A pool cleaner crawls over floors and walls on a round sole. This piece surrounds the sole and lets the pump's slight suction hold the cleaner down.

- Heights are from the floor, radii from the sole's axis.
- It turns freely round a wall 112 mm in diameter, between the sole's top at 13 mm and a bead at 17.6 mm. The sole is 128 mm across, the bead 117 mm.
- The owner fits it over the sole by hand, without tools.
- Hold: 7 N at no more than 100 Pa.
- Debris 10 mm thick must have room beneath it from the sole out to 90 mm radius.
- It must climb steps and the curve from floor to wall, and not clamp itself fast.
- Room above: 20 mm out to 190 mm radius, 40 mm beyond. Width at most 500 mm.
- Chlorinated water, sun, vinyl liners.
- 40,000 a year.

The hold sets the area: 7 N at 100 Pa needs 0.07 m². The web comes down to the floor at 172 mm radius, which encloses about 0.09 m², so 78 Pa is enough.

Soft TPU, injection moulded, serves because the ring must stretch. Its 113 mm bore grows 13% to pass the 128 mm sole, then runs with 1 mm of play. The rim is 3.7 mm thick in a 4.6 mm groove.

The web is 2.6 mm thick and domed. Its underside is 13.3 mm up at the sole and still 10.4 mm up at 100 mm radius, so debris can reach the intake. Beyond the web, 33 separate fingers turn up to 29 mm at their tips and ride over edges one by one. The valleys between them are rounded to 2.5 mm against tearing. Fifty-five holes of 4 and 5 mm let off suction before the disc clamps itself down.

The mould parts along the underside, and the sprue feeds the flat ring that slides on the sole.

The part in CadQuery (millimetres):

```python
"""Disc."""

import math

import cadquery as cq

PLAY = 0.3
SOLE_T = 13
PAD_R = 56
DISC_TOP = [(64, 16), (100, 13), (136, 8.3), (172, 2.6)]
DISC_T, RIM_TOP, FINGER_KNEE, FINGER_MID, FINGER_TIP = 2.6, 17, 183, (205, 10.5), (220, 29)
FINGERS = 33
VALLEY_R, VALLEY_ROUND = 168.5, 2.5
FINGER_SIDE = [(192, 6), (210, 3), (226, 2.2)]  # radius, half width
DISC_HOLES = [(79, 5, 0), (114, 4, 0), (125, 4, 1.5), (146, 4, -0.5), (146, 4, 0.5)]
HOLE_BEVEL = 0.8  # on the inner ring


def disc_underside():
    """Radius and z: the rim, the web, the knee where the fingers leave the floor, and the fingers."""
    rim = [(PAD_R + 0.5, SOLE_T + PLAY), (DISC_TOP[0][0], SOLE_T + PLAY)]
    web = [(r, z - DISC_T) for r, z in DISC_TOP[1:]]
    return rim, web, [(FINGER_KNEE, 0), (FINGER_MID[0] + 0.6 * DISC_T, FINGER_MID[1] - 0.8 * DISC_T), (FINGER_TIP[0] + 0.8 * DISC_T, FINGER_TIP[1] - 0.6 * DISC_T)]


pitch = 360 / FINGERS
rim, web, finger = disc_underside()

turn = math.radians(pitch / 2)
side = [
    (r * math.cos(turn) + half * math.sin(turn), half * math.cos(turn) - r * math.sin(turn))
    for r, half in FINGER_SIDE
]
other = [(x, -y) for x, y in side]
gap = (
    cq.Sketch()
    .arc((VALLEY_R, 0.0), side[0], side[1])
    .segment(side[1], side[2])
    .segment(side[2], (side[2][0] + 2, 0.0))
    .segment((side[2][0] + 2, 0.0), other[2])
    .segment(other[2], other[1])
    .arc(other[1], other[0], (VALLEY_R, 0.0))
    .assemble()
    .vertices("<X")
    .fillet(VALLEY_ROUND)
)

part = (
    cq.Workplane("XZ")
    .moveTo(*DISC_TOP[0])
    .lineTo(DISC_TOP[0][0] - 1, RIM_TOP)
    .lineTo(rim[0][0] + 0.8, RIM_TOP)
    .lineTo(rim[0][0] + 0.1, RIM_TOP - 0.8)
    .lineTo(*rim[0])
    .lineTo(*rim[1])
    .lineTo(*web[0])
    .threePointArc(web[1], web[2])
    .lineTo(*finger[0])
    .threePointArc(finger[1], finger[2])
    .radiusArc(FINGER_TIP, -DISC_T / 2 - 0.05)
    .threePointArc(FINGER_MID, (FINGER_KNEE, DISC_T))
    .lineTo(*DISC_TOP[3])
    .threePointArc(DISC_TOP[2], DISC_TOP[1])
    .close()
    .revolve(360, (0, 0, 0), (0, 1, 0))
)

floor = cq.Workplane("XY", origin=(0, 0, -1))
height = FINGER_TIP[1] + 3
cutter = floor.placeSketch(gap).extrude(height).val()
gaps = [cutter.rotate(cq.Vector(0, 0, 0), cq.Vector(0, 0, 1), (i + 0.5) * pitch) for i in range(FINGERS)]
part = part.cut(cq.Workplane("XY").newObject(gaps))

for radius, size, offset in DISC_HOLES:
    part = part.cut(
        floor.polarArray(radius, offset * pitch, 360, FINGERS // 3).circle(size / 2).extrude(height)
    )

radius, size, offset = DISC_HOLES[0]
(r0, z0), (r1, z1) = DISC_TOP[:2]
bevel_z = z0 + (z1 - z0) * (radius - r0) / (r1 - r0) - HOLE_BEVEL - 0.5
bevel_h = HOLE_BEVEL + 1.5
bevel = cq.Solid.makeCone(size / 2 - 0.5, size / 2 - 0.5 + bevel_h, bevel_h)
part = part.cut(
    cq.Workplane("XY", origin=(0, 0, bevel_z))
    .polarArray(radius, offset * pitch, 360, FINGERS // 3)
    .eachpoint(lambda loc: bevel.moved(loc))
)

result = part
```
